A vertical guide column needs its foot held in the corner between two steel walls of a lifting frame. Take the column's axis as datum. The front wall's face is 22 mm ahead of it, and the side wall's face is 25.5 mm outboard. At your part's height the front wall stops 10 mm outboard of the axis; only further up do the two walls meet, welded together.

The column's foot is 20 mm in diameter and 20 mm long, with a 25 mm shoulder above it that must rest on your part. The column is dropped in from above and must line up with a second support 310 mm higher. The foot pushes sideways with up to 2.7 kN.

A steered drive unit swings close by. Stay outside a circle of 120 mm radius whose centre lies 103 mm behind the column and 106 mm inboard. We use 80 a year.

The foot is 20 mm long, so a piece of 20 mm S235 plate supports all of it. The side load then presses on the bore with only 2.7 kN / (20 × 20) = 7 MPa. The outline is laser-cut and welded to both walls. The 20 mm bore is reamed afterwards, in line with the upper support, because welding would pull a finished hole out of line.

The block measures 46 × 49.5 mm and fills the corner. Its 8 mm bevel is shared with the upper support, where it clears the weld between the walls.

The opposite corner is rounded to 24 mm about the column's axis. Left square, it would reach to 114 mm from the steering axis and the drive unit would hit it. Rounded, it stays 124 mm away.

CAD program (FreeCAD, mm):

```python
"""Lower lug."""

import math
import FreeCAD as App
import Part
from FreeCAD import Vector

FORK_W = 175
FORK_OVER = 570
FORK_Y = (FORK_OVER - FORK_W) / 2
WALL_T = 10
SPINE_T = 12
SPINE_GAP = 108
SPINE_Y = (SPINE_GAP + SPINE_T) / 2
COLUMN = (-32, 106)
COLUMN_FOOT_D = 20
LUG_T = 20
LUG_R = 24
INNER_Y = FORK_Y - SPINE_Y - SPINE_T / 2  # inner face of the bulkheads


def column_lug(bore):
    """Fills the corner between wall and bulkhead; the column is the z axis."""
    x1, y1 = -WALL_T - COLUMN[0], INNER_Y - COLUMN[1]
    straight = Part.makePolygon([
        Vector(0, -LUG_R, 0),
        Vector(x1, -LUG_R, 0),
        Vector(x1, y1 - 8, 0),
        Vector(x1 - 8, y1, 0),
        Vector(-LUG_R, y1, 0),
        Vector(-LUG_R, 0, 0),
    ])
    middle = -LUG_R / math.sqrt(2)
    arc = Part.Arc(Vector(-LUG_R, 0, 0), Vector(middle, middle, 0), Vector(0, -LUG_R, 0)).toShape()
    outline = Part.Wire(straight.Edges + [arc])
    body = Part.Face(outline).extrude(Vector(0, 0, LUG_T))
    return body.cut(Part.makeCylinder(bore / 2, LUG_T))


lug = column_lug(COLUMN_FOOT_D)

result = lug
Part.show(result)
```
